Four of these hold the burner unit inside the housing of a gas wok cooker, one in the middle of each wall. The unit weighs 4.5 kg, so each bracket carries 11 N, and 33 N when the cooker is set down hard. Take as datum the axis of the M4 screw that comes down through the unit's arm, at the arm's underside. The arm is 36 mm wide. The wall is 1 mm mild steel, its inner face 32 mm outward from the screw at this level, and it leans inward by 2.5 degrees going up. A gas pipe passes 10 mm below the datum, and at one side wall a corrugated gas tube passes 8.5 mm below it. Once the unit is in, only the screw's head can be reached. The place is warm and sometimes damp. 16,000 are needed a year.

An angle does this: a shelf under the arm and a leg along the wall. The leg turns up, which leaves the space below free for the pipe, and it follows the wall's 2.5 degrees so that it lies flat for spot welding.

I use 1.5 mm DC01, 30 mm wide. A hard set-down gives 33 N × 30 mm / (30 × 1.5² / 6) = 88 MPa near the bend, which mild steel stands. Since nobody can hold a nut from below, a 5.4 mm hole takes an M4 clinch nut, pressed in from underneath. The shelf ends 7 mm from this hole's centre, since a clinch nut of this size needs about 6.9 mm: at 6 mm the edge can bulge, and the nut may then turn with the screw. A second hole, 4 mm, locates the bracket in the welding jig, so that the four shelves come out level.

16,000 a year pays for a small stamping tool. The bend has 1.5 mm inside radius, both holes lie clear of it, and the free corners are rounded to 3 mm. The bracket is powder coated together with the housing.

CAD program (FreeCAD, mm):

```python
"""Carrier bracket."""

import FreeCAD as App
import Part
from FreeCAD import Vector
from math import cos, radians, sin, tan

WIDTH = 330
BASE_Z = 7
LEAN = 2.5
SHEET = 1
M3, M4 = 3, 4
CLINCH_HOLE = {M3: 4.2, M4: 5.4}
BRACKET_T, BRACKET_W, BRACKET_H, BRACKET_BEND = 1.5, 30, 22, 1.5
BRACKET_IN, BRACKET_SCREW_AT, BRACKET_R = 123, 130, 3  # the clinch nut needs 6.9 from its axis to the shelf's end
JIG_D, JIG_AT = 4, 14  # hole for the welding jig
CARRIER_Z = 56


def slope(angle):
    return tan(radians(angle))


def on_wall(z, depth):
    """The point (y, z) that lies so deep behind the face of the front wall."""
    return -WIDTH / 2 + (z - BASE_Z) * slope(LEAN) + depth / cos(radians(LEAN)), z


def bracket_profile():
    """Outline of shelf and leg with sharp bends, from the middle of the screw hole on the shelf's face."""
    under, inside = CARRIER_Z - BRACKET_T, SHEET + BRACKET_T
    tip = CARRIER_Z - BRACKET_T / 2 + BRACKET_H
    rise = BRACKET_T / 2 * sin(radians(LEAN))  # the leg's end is square to the leg
    points = (
        (-BRACKET_IN, under),
        on_wall(under, SHEET),
        on_wall(tip + rise, SHEET),
        on_wall(tip - rise, inside),
        on_wall(CARRIER_Z, inside),
        (-BRACKET_IN, CARRIER_Z),
    )
    return [(y + BRACKET_SCREW_AT, z - CARRIER_Z) for y, z in points]


def nearest_edge(shape, point):
    """The edge whose middle is nearest to the point."""
    return min(shape.Edges, key=lambda edge: edge.CenterOfMass.distanceToPoint(point))


profile = bracket_profile()
outer_bend, inner_bend = profile[1], profile[4]

points = [Vector(-BRACKET_W / 2, y, z) for y, z in profile]
outline = Part.makePolygon(points + points[:1])
bracket = Part.Face(outline).extrude(Vector(BRACKET_W, 0, 0))

# round corners at both tips
corners = [edge for edge in bracket.Edges if edge.Length < 2 * BRACKET_T]
bracket = bracket.makeFillet(BRACKET_R, corners)

# the bend
bracket = bracket.makeFillet(
    BRACKET_BEND + BRACKET_T, [nearest_edge(bracket, Vector(0, *outer_bend))]
)
bracket = bracket.makeFillet(
    BRACKET_BEND, [nearest_edge(bracket, Vector(0, *inner_bend))]
)

# holes in the shelf
for y, diameter in ((0, CLINCH_HOLE[M4]), (-JIG_AT, JIG_D)):
    bracket = bracket.cut(
        Part.makeCylinder(diameter / 2, 3 * BRACKET_T, Vector(0, y, -2 * BRACKET_T))
    )

result = bracket
Part.show(result)
```
